This is the outer skin of the operating console on the front of a mobile fume extractor: a face sloping 30° from the horizontal and, square to it, a chin that runs back underneath to the machine, 111 mm behind the front corner. Two side cheeks, inner faces 317.6 mm apart, have that corner rounded to 12 mm and take 4 mm rivets 8 mm below the skin's outer surface, at 53.5 and 100 mm up the face and 87 and 170 mm down the chin, all from the corner's sharp point. On the face, by distance from that point and from the centreline, come a 40 × 72 mm display at 67, 8 mm key caps at 34 (±15, ±45) and M3 board posts at 30 and 100 (0, ±65); a sounder sits behind the chin, 50 mm down and 48 mm to the user's right. A 1 mm keypad overlay, 80 × 156 mm, is glued on the face with its middle at 65, and its openings leave 0.3 mm round display and keys. Indoors, 300 a year.

Face and chin are one piece of 1.21 mm DC01, laser cut, bent and powder coated, so no seam runs along the edge that people brush against. The 12 mm nose matches the cheeks. It is bent last, in six strokes of 15°, which needs no special radius tool.

Four flanges, 16 mm deep, carry the rivets to the cheeks, two on each side. They can't follow the curved nose, so each is a short tab reaching 12 mm past its end rivets: 70.5 mm long on the face and 107 mm on the chin.

The display opening is 41 × 73 mm and the key holes are 9 mm, which leaves 0.5 mm all round. The overlay's openings are closer, at 0.3 mm, so keys don't rub until the board sits that far off. Six 4.2 mm holes take pressed-in standoffs for the board, so no screw heads show on the face.

Seven slots of 4 × 30 mm let the sounder be heard. They are in the chin, which slopes back under the face, so a spill on the face doesn't drop into them.

The part in CadQuery (millimetres):

```python
"""Console shell.

The origin is the corner's sharp point. x runs up the face, y to the user's right and z down the chin,
so the face is drawn level, with its outside down.
"""

from math import cos, radians, sin
import cadquery as cq

SHEET = 1.21  # 18 gauge
BEND = 2 * SHEET
RELIEF = 2
FLANGE = 24
NARROW = 16  # flanges behind rivets that stand near an edge
RIVET_HOLE = 4.1
CLINCH_HOLE = {3: 4.2, 4: 5.4, 5: 6.4}
CONSOLE_W, CONSOLE_OUT = 320, 111
CONSOLE_SLOPE, NOSE_R = 30, 12
FACE_L, CHIN_L = CONSOLE_OUT / cos(radians(CONSOLE_SLOPE)), CONSOLE_OUT / sin(radians(CONSOLE_SLOPE))
SHELL_W = CONSOLE_W - 2 * SHEET
FACE_RIVETS, CHIN_RIVETS = (53.5, 100), (87, 170)  # from the nose
OVERLAY_X = 65
SHELL_PLAY = 1
WINDOW, WINDOW_X, WINDOW_R = (40, 72), 67, 1
KEY_X, KEY_Y = 34, (-45, -15, 15, 45)
KEY_D = 8
DISPLAY_POSTS = (70, 65, 2, 3)
SOUND_SLOT, SOUND_YZ, SOUND_GRID = (30, 4), (48, 50), (8, 1, 7, 1)  # slots in the chin, by the sounder

CHEEK_POINTS = [(x, NARROW / 2) for x in FACE_RIVETS] + [(NARROW / 2, z) for z in CHIN_RIVETS]
C45 = cos(radians(45))


def flange(plane, middle, width):
    """A bend and a flat leg along both sides of a sheet."""
    start, out = SHELL_W / 2 - BEND, SHELL_W / 2
    side = (
        cq.Workplane(plane)
        .workplane(offset=middle)
        .moveTo(start, 0)
        .threePointArc((start + BEND * C45, BEND - BEND * C45), (out, BEND))
        .lineTo(out, NARROW)
        .lineTo(out - SHEET, NARROW)
        .lineTo(out - SHEET, BEND)
        .threePointArc((start + SHEET * C45, BEND - SHEET * C45), (start, SHEET))
        .close()
        .extrude(width / 2, both=True)
    )
    return side.union(side.mirror("XZ"))


# face and chin, bent around the nose
face_end, chin_end = FACE_L - SHEET, CHIN_L - BEND
nose_out = NOSE_R - NOSE_R * C45
nose_in = NOSE_R - (NOSE_R - SHEET) * C45
part = (
    cq.Workplane("XZ")
    .moveTo(face_end, 0)
    .lineTo(NOSE_R, 0)
    .threePointArc((nose_out, nose_out), (0, NOSE_R))
    .lineTo(0, chin_end)
    .lineTo(SHEET, chin_end)
    .lineTo(SHEET, NOSE_R)
    .threePointArc((nose_in, nose_in), (NOSE_R, SHEET))
    .lineTo(face_end, SHEET)
    .close()
    .extrude(SHELL_W / 2, both=True)
)

# relieved flanges for the cheeks
bend_y = SHELL_W / 2 - BEND
for sheet, section, inward, (first, last) in (("XY", "YZ", 1, FACE_RIVETS), ("ZY", "YX", -1, CHIN_RIVETS)):
    middle, width = (first + last) / 2, last - first + FLANGE
    notches = (
        cq.Workplane(sheet)
        .center(middle, 0)
        .rarray(1, 2 * bend_y + 3 * SHEET, 1, 2)
        .rect(width, 3 * SHEET)
        .extrude(inward * SHEET)
    )
    reliefs = (
        cq.Workplane(sheet)
        .center(middle, 0)
        .rarray(width + RELIEF, 2 * (bend_y + SHEET), 2, 2)
        .slot2D(3 * SHEET + RELIEF, RELIEF, 90)
        .extrude(inward * SHEET)
    )
    part = part.cut(notches).cut(reliefs).union(flange(section, inward * middle, width))

window = (
    cq.Workplane("XY")
    .center(WINDOW_X, 0)
    .rect(*(size + SHELL_PLAY for size in WINDOW))
    .extrude(SHEET)
    .edges("|Z")
    .fillet(WINDOW_R)
)
sound = cq.Workplane("YZ", origin=(0, *SOUND_YZ)).rarray(*SOUND_GRID).slot2D(*SOUND_SLOT, 90).extrude(SHEET)
keys = (
    cq.Workplane("XY")
    .pushPoints([(KEY_X, y) for y in KEY_Y])
    .circle((KEY_D + SHELL_PLAY) / 2)
    .extrude(SHEET)
)
standoffs = (
    cq.Workplane("XY")
    .center(OVERLAY_X, 0)
    .rarray(*DISPLAY_POSTS)
    .circle(CLINCH_HOLE[3] / 2)
    .extrude(SHEET)
)
rivets = cq.Workplane("XZ").pushPoints(CHEEK_POINTS).circle(RIVET_HOLE / 2).extrude(CONSOLE_W / 2, both=True)

result = part.cut(window).cut(sound).cut(keys).cut(standoffs).cut(rivets)
```
